On rails, a camera dolly is held by a rubber toe pressed against a track roller. This part carries the toe and supplies the force.

- The toe has an M4 stud; its axis is the datum.
- The brake lever has a flat face, 22.6 mm wide between rounded corners, with two M5 threads, 67 and 78 mm above the datum. The face's lower edge is 61 mm above it.
- When the brake is on, the toe is pushed back 4.6 mm toward the lever and must press with at least 150 N. It should keep most of that force as the rubber wears by 1 mm. As the pedal goes down, its cam passes a crest that pushes the toe back 5.5 mm for a moment.
- It works in a slot 46 mm wide between the roller's forks.
- Rain and wet track; no upkeep.
- Four in each dolly, 200 a year.

A flat leaf spring needs no pivot, guide or bend, and follows the toe's wear by itself. I laser-cut it from hard 301 strip, which is springy as bought and doesn't rust, then tumble it to take the sharp edges off.

It is 92 mm long, 22 mm wide and 2.28 mm thick. Bent 4.6 mm, it gives about 190 N if the bending reaches the lower screw (67 mm free) and 250 N if it ends at the lever's edge (61 mm). Either is above 150 N. One millimetre of wear costs 40 to 55 N.

Pushed toward the lever, the leaf bears on the lever's edge and bends most there, across its full 22 mm. With the brake on, 250 N x 61 mm gives about 800 MPa. At the cam's crest, 5.5 mm gives 300 N and about 960 MPa at most, as the rubber and the leaf above the edge give a little too. Fully hard 301 may yield from 965 MPa, so the leaf springs back, but with little to spare: only fully hard strip will do, and soft stainless sheet would stay bent. At the lower 5.5 mm screw hole, where 16.5 mm of width is left, no more than half of the bending arrives, which gives about 640 MPa. The corners are rounded to 3 mm.

CAD program (OpenSCAD, mm):

```openscad
// Brake leaf. About the toe. Bent 4.6 mm when the pedal is down, it presses with about 200 N, and follows the toe's wear

$fn = 96;

LEAF_T = 2.28;
LEAF_W = 22;
LEAF_SCREWS_Z = [137, 148];
TOE_Z = 70;
CLEAR_4 = 4.5;
CLEAR_5 = 5.5;
eps = 0.01;

module oblong(xs, ys, r = 0) {
    offset(r = r)
        translate([xs[0] + r, ys[0] + r])
            square([xs[1] - xs[0] - 2 * r, ys[1] - ys[0] - 2 * r]);
}

module hole(d) {
    translate([0, 0, -eps])
        cylinder(h = LEAF_T + 2 * eps, d = d);
}

screws = [for (z = LEAF_SCREWS_Z) [z - TOE_Z, 0]];

difference() {
    linear_extrude(height = LEAF_T)
        oblong([-8, screws[1][0] + 6], [-LEAF_W / 2, LEAF_W / 2], 3);
    hole(CLEAR_4);
    for (p = screws)
        translate(p)
            hole(CLEAR_5);
}
```
